This part carries one rotor motor on the tip of a drone's arm. Measure from the rotor's axis, with x along the arm.

Below it are two clamps with flat tops, each 10 mm along x and 42 mm across, centred at x = ±20 mm. Their M3 bolts pass at y = ±16 mm. The arm itself is a 25 mm tube whose top lies 3 mm under the clamp tops. Above stands the motor: a 39 mm base with four M3 threads, 4.5 mm deep, on a 25 mm circle at 45° to the arm. Its 42 mm bell turns 11 mm above the base's underside.

The rotor pulls up with 25 N at most and twists with 0.55 N m. Every gram at the arm's tip counts, and so does the price. Quantity: 600 a year, used outdoors.

A flat plate does the whole job, so I rout it from 2 mm phenolic laminate: light, cheap and without tooling.

The outline is 50 × 42 mm, which just covers both clamp tops, with 4 mm corners. Eight 3.3 mm holes take the four clamp bolts and the four motor screws, and a 10 mm bore sits on the axis.

The thrust bends the plate between the clamps. Half of 25 N acts 11.2 mm inside each clamp's bolt line, which is 140 N mm. Across the central bore 32 mm of width remains, so the stress is 140 / (32 × 2² / 6) = 6.6 MPa, little for this laminate.

M3 × 6 screws reach 4 mm into the motor's 4.5 mm threads. Their heads, 1.65 mm high, fit in the 3 mm gap over the tube.

CAD program (CadQuery, mm):

```python
"""Motor plate."""

import cadquery as cq

M3_CLEAR = 3.3
PLATE_T = 2
CLAMP_BOLTS, CLAMP_PITCH = 32, 40
MOTOR_PLATE, MOTOR_PLATE_CORNER, MOTOR_PLATE_BORE = (50, 42), 4, 10
MOTOR_PCD = 25

plate = (
    cq.Workplane("XY")
    .box(*MOTOR_PLATE, PLATE_T, centered=(True, True, False))
    .edges("|Z")
    .fillet(MOTOR_PLATE_CORNER)
)

cage_bolts = (
    cq.Workplane("XY")
    .rarray(CLAMP_PITCH, CLAMP_BOLTS, 2, 2)
    .circle(M3_CLEAR / 2)
    .extrude(PLATE_T)
)
bolt_circle = (
    cq.Workplane("XY")
    .polarArray(MOTOR_PCD / 2, 45, 360, 4)
    .circle(M3_CLEAR / 2)
    .extrude(PLATE_T)
)
bore = cq.Workplane("XY").circle(MOTOR_PLATE_BORE / 2).extrude(PLATE_T)

result = plate.cut(cage_bolts).cut(bolt_circle).cut(bore)
```
